A drive board at the back of a 60 mm robot joint needs a lid that also cools it and holds a glued-in tube bearing, 21 across and 4 wide, at 1.7 to 5.7 (all in mm, heights from the lid's outer face, angles anticlockwise as seen from the board). The board's underside is at 6.2, with its hot area at 141° to 211° beyond radius 22 under a pad pressed to 0.8; four M2 standoffs end at 2.2 on circle 54 from 41°, a 58.4 carrier rim starts at 11.6 and the housing at 13, and 12 mm of cable bore stays open. Per year 1,500 lids must give access to two plugs of 10.2 x 5.2 (274°, radius 18.3, 7.5 apart, long sides radial), sockets of 3.2 x 5.5 at radii 15.5 and 20.6 along 325° (1 clockwise), one of 2.9 x 4 at 20 (7.3 anticlockwise), one of 2.9 x 5 at 44°, radius 22.3, and a lamp at 33.5°, radius 17.7.

The lid has to conduct heat and hold a bearing seat, so it is a turned cup of aluminium 6061-T6, milled inside and anodised. The floor is 1.2 mm and the rim's wall 0.8 mm.

Three heights are left standing inside. The bearing boss is 5.7 mm high with a 1.2 mm wall, and its ledge is relieved to 19 mm so that it doesn't rub on the bearing's inner ring. The cooling land is 5.4 mm high, which leaves the pad its 0.8 mm. Four lugs, 2.2 mm high, meet the standoffs and take countersunk screws.

The rim is 12.7 mm tall and stops 0.3 mm short of the housing. So the lid seats on its standoffs, and the pad's squeeze doesn't depend on the rim. Its 58.4 mm bore centres it on the carrier.

The power plugs share one window with 0.45 to 0.5 mm round them. A stepped window serves three of the sockets and a small one the fourth. Inner corners of 3.2 mm radius let a stout cutter clear the floor.

The part in FreeCAD (millimetres):

```python
"""Rear cover: its outer face lies on z = 0 and its open side points up.

COVER_Z, BOARD_Z, HOUSING_Z and TUBE_BEARING_Z count from the tips of the power plugs, 4.5 mm outside that face.
"""

import math

import FreeCAD as App
import Part
from FreeCAD import Vector

COVER_Z = 4.5
BOARD_Z = 10.7
HOUSING_Z = COVER_Z + 13
BODY_D = 60  # body pilot, h7
M2_CLEAR = 2.2
M2_SINK = 4.5
PILOT_PLAY = 0.03
EDGE, LEAD = 0.2, 0.3
SCREW_CIRCLE = 54  # cover screws and their lugs
TUBE_BEARING, TUBE_BEARING_Z = (15, 21, 4), 6.2  # 6702
BEARING_RELIEF_D = 19  # clears a 6702's inner ring
REGISTER_D = 58.4
STANDOFF_H = 4
POWER_ANGLE = 274
POWER_R = 18.3
SIGNAL_ANGLE = 325
PROGRAM_ANGLE, PROGRAM_R = 44, 22.3
SEAM = 0.3  # the cover seats on the standoffs, not on its rim
COVER_H = HOUSING_Z - COVER_Z - SEAM
COVER_FLOOR, COVER_BORE, COVER_EDGE = 1.2, 15, 0.4
COVER_SCREWS = 4
COVER_SCREW_START = 41
COVER_BOSS_D, ROOM_D, LUG_D, COVER_CORNER = 23.4, 58.2, 5, 3.2
POWER_WINDOW = (11.2, 13.6)
SIGNAL_IN, SIGNAL_STEP, SIGNAL_OUT, SIGNAL_HALF, SIGNAL_END = 12.3, 16.6, 23.3, 4.9, 10.2
PROGRAM_WINDOW = (4, 5.8)
WINDOW_CORNER = 0.8
LAMP_ANGLE, LAMP_R, LAMP_D = 33.5, 17.7, 1.8
SINK_ANGLE, SINK_ARC, SINK_R = 176, 70, 22  # the land that cools the power stage
PAD_SQUEEZED = 0.8
BOSS_H = TUBE_BEARING_Z + TUBE_BEARING[2] - COVER_Z
LUG_H = BOARD_Z - STANDOFF_H - COVER_Z
SINK_H = BOARD_Z - PAD_SQUEEZED - COVER_Z


def polar(r, angle):
    return Vector(r * math.cos(math.radians(angle)), r * math.sin(math.radians(angle)), 0)


def spaced(count, start=0):
    return [start + 360 * k / count for k in range(count)]


COVER_SCREW_ANGLES = spaced(COVER_SCREWS, COVER_SCREW_START)


def chamfered(corners):
    """A closed outline from corners (r, z); a third number chamfers that corner."""
    points = []
    for k, (r, z, *size) in enumerate(corners):
        for other in (corners[k - 1], corners[(k + 1) % len(corners)]) if size else ():
            way = Vector(other[0] - r, other[1] - z, 0).normalize() * size[0]
            points.append((r + way.x, z + way.y))
        if not size:
            points.append((r, z))
    return points


def half_section(corners):
    points = [Vector(r, 0, z) for r, z in chamfered(corners)]
    return Part.Face(Part.makePolygon(points + points[:1]))


TUBE_SEAT_D = TUBE_BEARING[1] + PILOT_PLAY
COVER_SECTION = [
    (COVER_BORE / 2, 0, EDGE), (BODY_D / 2, 0, COVER_EDGE), (BODY_D / 2, COVER_H), (REGISTER_D / 2, COVER_H, LEAD), (REGISTER_D / 2, BOSS_H),
    (ROOM_D / 2, BOSS_H), (ROOM_D / 2, COVER_FLOOR), (COVER_BOSS_D / 2, COVER_FLOOR), (COVER_BOSS_D / 2, BOSS_H),
    (TUBE_SEAT_D / 2, BOSS_H, LEAD), (TUBE_SEAT_D / 2, TUBE_BEARING_Z - COVER_Z), (BEARING_RELIEF_D / 2, TUBE_BEARING_Z - COVER_Z),
    (BEARING_RELIEF_D / 2, COVER_FLOOR), (COVER_BORE / 2, COVER_FLOOR)]


def arc(a, middle, b):
    return Part.Arc(a, middle, b).toShape()


def line(a, b):
    return Part.LineSegment(a, b).toShape()


def corner_arc(centre, a, b):
    """The shorter arc from a to b with the radius of the room's corners."""
    middle = centre + (a + b - centre * 2).normalize() * COVER_CORNER
    return arc(a, middle, b)


def meeting(a, ra, b, rb, side):
    """The point ra from a and rb from b, left (side 1) or right (side -1) of the way from a to b."""
    way = b - a
    along = (ra ** 2 - rb ** 2 + way.Length ** 2) / (2 * way.Length)
    across = side * math.sqrt(ra ** 2 - along ** 2)
    way.normalize()
    return a + way * along + Vector(-way.y, way.x, 0) * across


def raised(edges, top):
    """A prism on the cover's floor."""
    face = Part.Face(Part.Wire(edges))
    face.translate(Vector(0, 0, COVER_FLOOR))
    return face.extrude(Vector(0, 0, top - COVER_FLOOR))


def cooling_land():
    room_r = ROOM_D / 2
    centre_r = room_r - COVER_CORNER
    start, end = SINK_ANGLE - SINK_ARC / 2, SINK_ANGLE + SINK_ARC / 2
    turn = math.degrees(math.asin(COVER_CORNER / centre_r))
    side_r = math.sqrt(centre_r ** 2 - COVER_CORNER ** 2)
    a, b = polar(SINK_R, start), polar(SINK_R, end)
    a_side, b_side = polar(side_r, start), polar(side_r, end)
    a_wall, b_wall = polar(room_r, start - turn), polar(room_r, end + turn)
    return raised([
        arc(a, polar(SINK_R, SINK_ANGLE), b),
        line(b, b_side),
        corner_arc(polar(centre_r, end + turn), b_side, b_wall),
        arc(b_wall, polar(room_r, SINK_ANGLE), a_wall),
        corner_arc(polar(centre_r, start - turn), a_wall, a_side),
        line(a_side, a)], SINK_H)


def screw_lug(angle):
    """A screw lug, rounded into the wall or, where the land is near, into the land's corner."""
    room_r = ROOM_D / 2
    middle = polar(SCREW_CIRCLE / 2, angle)
    reach = LUG_D / 2 + COVER_CORNER
    ends = []
    for side in (-1, 1):
        land_edge = SINK_ANGLE - side * SINK_ARC / 2
        if abs(land_edge - angle) < SINK_ARC / 2:
            tip, wall = polar(SINK_R, land_edge), polar(room_r, land_edge)
            centre = meeting(tip, COVER_CORNER, middle, reach, -side)
        else:
            centre = meeting(Vector(0, 0, 0), room_r - COVER_CORNER, middle, reach, side)
            tip = wall = centre * (room_r / centre.Length)
        touch = middle + (centre - middle) * (LUG_D / 2 / reach)
        ends.append((centre, touch, tip, wall))
    (centre_a, touch_a, tip_a, wall_a), (centre_b, touch_b, tip_b, wall_b) = ends
    edges = [
        corner_arc(centre_a, tip_a, touch_a),
        arc(touch_a, polar(SCREW_CIRCLE / 2 - LUG_D / 2, angle), touch_b),
        corner_arc(centre_b, touch_b, tip_b)]
    if wall_b is not tip_b:
        edges.append(line(tip_b, wall_b))
    edges.append(arc(wall_b, (wall_a + wall_b).normalize() * room_r, wall_a))
    if wall_a is not tip_a:
        edges.append(line(wall_a, tip_a))
    return raised(edges, LUG_H)


def window(corners, angle):
    points = [Vector(x, y, 0) for x, y in corners]
    prism = Part.Face(Part.makePolygon(points + points[:1])).extrude(Vector(0, 0, LUG_H))
    upright = [e for e in prism.Edges if e.BoundBox.ZLength > LUG_H / 2]
    return prism.makeFillet(WINDOW_CORNER, upright).rotated(Vector(0, 0, 0), Vector(0, 0, 1), angle)


def rectangle(r, length, width):
    return [(r - length / 2, -width / 2), (r + length / 2, -width / 2), (r + length / 2, width / 2), (r - length / 2, width / 2)]


def cover_windows():
    return [
        window(rectangle(POWER_R, *POWER_WINDOW), POWER_ANGLE),
        window([(SIGNAL_IN, -SIGNAL_HALF), (SIGNAL_OUT, -SIGNAL_HALF), (SIGNAL_OUT, SIGNAL_END), (SIGNAL_STEP, SIGNAL_END),
                (SIGNAL_STEP, SIGNAL_HALF), (SIGNAL_IN, SIGNAL_HALF)], SIGNAL_ANGLE),
        window(rectangle(PROGRAM_R, *PROGRAM_WINDOW), PROGRAM_ANGLE)]


cover = half_section(COVER_SECTION).revolve(Vector(0, 0, 0), Vector(0, 0, 1), 360)
cover = cover.multiFuse([cooling_land()] + [screw_lug(a) for a in COVER_SCREW_ANGLES]).removeSplitter()
cover = cover.cut(cover_windows())

# the windows' edges on the outer face; the round edges there are closed
window_edges = [e for e in cover.Edges if abs(e.CenterOfMass.z) < 1e-5 and len(e.Vertexes) == 2]
cover = cover.makeChamfer(EDGE, window_edges)

holes = [Part.makeCylinder(LAMP_D / 2, COVER_H, polar(LAMP_R, LAMP_ANGLE))]
for a in COVER_SCREW_ANGLES:
    place = polar(SCREW_CIRCLE / 2, a)
    sink = Part.makeCone(M2_SINK / 2, M2_CLEAR / 2, (M2_SINK - M2_CLEAR) / 2, place)
    holes.append(sink.fuse(Part.makeCylinder(M2_CLEAR / 2, LUG_H, place)))
cover = cover.cut(holes)

result = cover.removeSplitter()
Part.show(result)
```
